A black toy quadcopter needs a metallic red area on top of its hull, with crisp borders, and this part provides it. It covers a raised, shield-shaped seat on the canopy, which runs from the nose at y -38 to a point at y 17; its rear edges pass through (±12.2, -8.8), and the seat lies 1.2 mm below the finished surface (mm, from the ground midway between the rotors, y aft). That surface is crowned, at about z 26.6 on the nose and z 37 near y 9. The seat is only a rim 1 mm wide, broken for about 8 mm behind each lamp trim; inside it the canopy is open but for a 3.8 mm boss round each peg hole, so the part is the hull's roof there. The canopy has 1.8 mm holes at (0, -35.8), (±11.5, -11.9) and (0, 12.4), each 4.5 deep from the finished surface, and lamp trims border the part on upright planes through (±7.2, -37.4), at 55° to the x axis; the trims reach up to 0.77 mm behind these planes. It sees only handling and knocks, and 100,000 are needed a year.

A colour border stays crisp if it is the edge of a separate piece, so this is an ABS moulding that is sprayed red before it is fitted. No mask line then has to follow the canopy.

The panel is 1.15 mm thick, measured upright, which leaves 0.04 mm for cement over the seat. Its top and underside follow the same crown, so the wall stays even.

Four 1.6 mm pegs locate it in the 1.8 mm holes. The 0.2 mm of play takes up moulding error between four spread points, and the pegs end 0.2 mm above the holes' floors, so the panel seats on its face. Their tips are chamfered to find the holes.

The rear edges lean about 2 degrees, so that the panel leaves its mould without scraping. The rear point is rounded to 0.7 mm. Both front corners are cut back to 0.85 mm behind the lamp planes, which clears the trims by 0.08 mm.

CAD program (FreeCAD, mm):

```python
"""Top panel."""

import math

import FreeCAD as App
import Part
from FreeCAD import Vector

DRAFT = 1.0
SLOPE = math.tan(math.radians(DRAFT))
SEAM_Z = 18
PLAN = [(0, -38.6), (7.3, -37.5), (12.2, -34.8), (15.7, -30.5), (17.6, -24), (18, -16), (18.1, -4)]
NECK = 5  # the point of the outline where the head ends and the wings begin
HULL_DRAFT = 1.5
PANEL_ROWS = [(-41, 5.5, 24.2, 24.5, 24.6, 0), (-37.4, 7.2, 26.5, 27.1, 27.3, 0), (-33, 9.1, 28.6, 29.9, 30.3, 0), (-27, 10.7, 30.4, 32.3, 32.9, 0.1), (-20, 11.9, 31.6, 33.9, 34.8, 0.2),
              (-11, 12.6, 32.1, 34.8, 36, 0.05), (0, 11.8, 32.3, 35.1, 36.8, -0.15), (9, 9.7, 32.9, 35.5, 37, -0.25), (15, 7.8, 33.4, 35.6, 36.9, -0.3), (18.5, 6.6, 33.7, 35.6, 36.7, -0.3)]
CROWN_BASE = 12
CROWN_REACH = 26
CROWN_WALL = 1.15  # measured along z
SHIELD = [(24, -46), (24, -28.5), (12.2, -8.8), (0, 18)]  # the top panel's rear edges
SHIELD_TIP_R = 0.7
PANEL_PEGS = [(0, -35.8, 28.4), (11.5, -11.9, 32.6), (-11.5, -11.9, 32.6), (0, 12.4, 37)]  # x, y and the panel's height there
PEG_D = 1.8
PEG_PLAY = 0.2
PEG_DEPTH = 4.5
LAMP_CORNER, LAMP_ANGLE = (7.2, -37.4), 55


def both_sides(half):
    """A half outline with its mirror image across x = 0."""
    return [*half, *[(-x, y) for x, y in reversed(half) if x]]


def plan_wire(z, inset):
    """The head's outline at one height, set in by inset and run straight back past the panel's tip."""
    ring = [(-PLAN[1][0], PLAN[1][1]), *PLAN]
    points = []
    for (xa, ya), (x, y), (xb, yb) in zip(ring, ring[1:], ring[2:]):
        run = math.hypot(xb - xa, yb - ya)
        points.append((x - inset * (yb - ya) / run, y + inset * (xb - xa) / run))
    head = [Vector(x, y, z) for x, y in both_sides(points[NECK::-1])]

    # the same spacing at every height, so that the sections of the loft match point for point
    pattern = both_sides(PLAN[NECK::-1])
    spacing = [0.0]
    for a, b in zip(pattern, pattern[1:]):
        spacing.append(spacing[-1] + math.dist(a, b))
    curve = Part.BSplineCurve()
    curve.interpolate(Points=head, Parameters=spacing, InitialTangent=Vector(0, -1, 0), FinalTangent=Vector(0, 1, 0))
    back = Part.makePolygon([head[-1], Vector(head[-1].x, 20, z), Vector(head[0].x, 20, z), head[0]])
    return Part.Wire([curve.toShape(), *back.Edges])


def hull_walls():
    """The canopy's upright walls, drafted from the seam."""
    sections = [plan_wire(z, (z - SEAM_Z) * math.tan(math.radians(HULL_DRAFT))) for z in (SEAM_Z, 40)]
    return Part.makeLoft(sections, True, True)


def panel_crown(drop=0.0):
    """A solid under a crowned top. Its flanks run out to CROWN_REACH."""
    sections = []
    for y, x, edge, halfway, middle, slope in PANEL_ROWS:
        low = edge + slope * (CROWN_REACH - x)
        top = both_sides([(x, edge - drop), (x / 2, halfway - drop), (0, middle - drop)])
        rest = both_sides([(x, edge - drop), (CROWN_REACH, low - drop), (CROWN_REACH, CROWN_BASE)])
        curve = Part.BSplineCurve()
        curve.interpolate(Points=[Vector(px, y, pz) for px, pz in top], Parameters=[0.0, 1.0, 2.0, 3.0, 4.0])
        flanks = Part.makePolygon([Vector(px, y, pz) for px, pz in reversed(rest)])
        sections.append(Part.Wire([curve.toShape(), *flanks.Edges]))
    return Part.makeLoft(sections, True, False, False, 8)


def shield_wire(z):
    """The shield's outline at one height, with its tip rounded."""
    amount = (z - 33) * -2 * SLOPE
    up = Vector(0, 0, 1)
    ring = [Vector(x, y, z) for x, y in both_sides(SHIELD)]
    corners = []
    for before, corner, after in zip(ring[-1:] + ring[:-1], ring, ring[1:] + ring[:1]):
        n1 = (corner - before).cross(up).normalize()
        n2 = (after - corner).cross(up).normalize()
        corners.append(corner + (n1 + n2) * (amount / (1 + n1.dot(n2))))

    tip = len(SHIELD) - 1
    half_angle = math.atan2(SHIELD[-2][0], SHIELD[-1][1] - SHIELD[-2][1])
    centre_y = corners[tip].y - SHIELD_TIP_R / math.sin(half_angle)
    arc_x = SHIELD_TIP_R * math.cos(half_angle)
    arc_y = centre_y + SHIELD_TIP_R * math.sin(half_angle)
    right, left = Vector(arc_x, arc_y, z), Vector(-arc_x, arc_y, z)
    sides = Part.makePolygon([left, *corners[tip + 1:], *corners[:tip], right])
    arc = Part.Arc(right, Vector(0, centre_y + SHIELD_TIP_R, z), left).toShape()
    return Part.Wire([*sides.Edges, arc])


def shield_prism():
    return Part.makeLoft([shield_wire(z) for z in (CROWN_BASE - 1, 40)], True, True)


def lamp_cutter(side):
    """The space in front of an upright plane across a corner of the head."""
    box = Part.makeBox(26, 6.85, 20, Vector(-4 if side > 0 else -22, -6, 20))
    box.rotate(Vector(0, 0, 0), Vector(0, 0, 1), side * LAMP_ANGLE)
    box.translate(Vector(side * LAMP_CORNER[0], LAMP_CORNER[1], 0))
    return box


peg_limit = panel_crown(CROWN_WALL / 2)
pegs = []
for x, y, z in PANEL_PEGS:
    peg = Part.makeCylinder((PEG_D - PEG_PLAY) / 2, PEG_DEPTH + 1, Vector(x, y, z - PEG_DEPTH + 0.2))
    bottom = min(peg.Edges, key=lambda e: e.CenterOfMass.z)
    pegs.append(peg.makeChamfer(0.3, [bottom]).common(peg_limit))

panel = shield_prism().common(hull_walls())
panel = panel.common(panel_crown())
panel = panel.cut(panel_crown(CROWN_WALL))
for side in (1, -1):
    panel = panel.cut(lamp_cutter(side))
panel = panel.multiFuse(pegs)

result = panel
Part.show(result)
```
